- Joins a caster's wheel to its fork and clamps the two legs onto a spacer.
- Datum: outer face of the first leg.
- Legs are 2.5 mm thick; the second one's outer face is at 42 mm. The first has a 6.8 mm square hole with 1.2 mm corner radii, the second a 6.3 mm round hole.
- Between them is a steel spacer, 37 mm long with a 6.5 mm bore.
- An M6 x 1 lock nut, 7 mm high, goes on beyond the second leg. It is tightened with one tool, from that side only.
- Worst load: 1,962 N across the axle, half at each leg.
- Feet and furniture pass close to the first leg.
- Needed: 400,000 a year, for use in damp vans.

Since only the nut is held by a tool, the axle must lock itself. A 6.5 mm square neck under the head sits in the square hole. It is 2 mm long, so it stops 0.5 mm short of the spacer and doesn't spoil the clamp.

The head is a plain low dome, 13 mm across and 3 mm high, with nothing to catch on. Head and neck are cold-headed in soft steel, the thread is rolled, and the piece is zinc-plated.

The length of 51 mm puts 2 mm of thread beyond the nut. The thread takes up the last 11 mm and begins inside the second leg, so the spacer lies round plain shank. That leg does bear on thread: 981 N over about 20 mm² is 49 MPa in shear, which the steel carries easily.

CAD program (FreeCAD, mm):

```python
"""Axle. M6 bolt with a plain domed head; z = 0 is under the head."""

import math

import FreeCAD as App
import Part
from FreeCAD import Vector

TIP_CHAMFER, HEAD_RIM = 0.6, 1
AXLE_D = 6
AXLE_L = 51
AXLE_HEAD_D, AXLE_HEAD_H = 13, 3
NECK_AF = 6.5
NECK_L = 2
NECK_R = 1.2


def domed_head(d, height):
    rise = height - HEAD_RIM
    dome_r = ((d / 2) ** 2 + rise**2) / (2 * rise)
    mid_z = height - dome_r + math.sqrt(dome_r**2 - (d / 4) ** 2)
    centre = Vector(0, 0, 0)
    under = Vector(d / 2, 0, 0)
    rim = Vector(d / 2, 0, HEAD_RIM)
    top = Vector(0, 0, height)
    profile = Part.Wire(
        [
            Part.LineSegment(centre, under).toShape(),
            Part.LineSegment(under, rim).toShape(),
            Part.Arc(rim, Vector(d / 4, 0, mid_z), top).toShape(),
            Part.LineSegment(top, centre).toShape(),
        ]
    )
    return Part.Face(profile).revolve(Vector(0, 0, 0), Vector(0, 0, 1), 360)


shank = Part.makeCylinder(AXLE_D / 2, AXLE_L, Vector(0, 0, -AXLE_L))
tip_edges = [e for e in shank.Edges if e.CenterOfMass.z < -AXLE_L + TIP_CHAMFER]
shank = shank.makeChamfer(TIP_CHAMFER, tip_edges)

neck = Part.makeBox(
    NECK_AF, NECK_AF, NECK_L, Vector(-NECK_AF / 2, -NECK_AF / 2, -NECK_L)
)
corner_edges = [e for e in neck.Edges if abs(e.tangentAt(e.FirstParameter).z) > 0.9]
neck = neck.makeFillet(NECK_R, corner_edges)

axle = shank.fuse(neck).fuse(domed_head(AXLE_HEAD_D, AXLE_HEAD_H)).removeSplitter()

result = axle
Part.show(result)
```
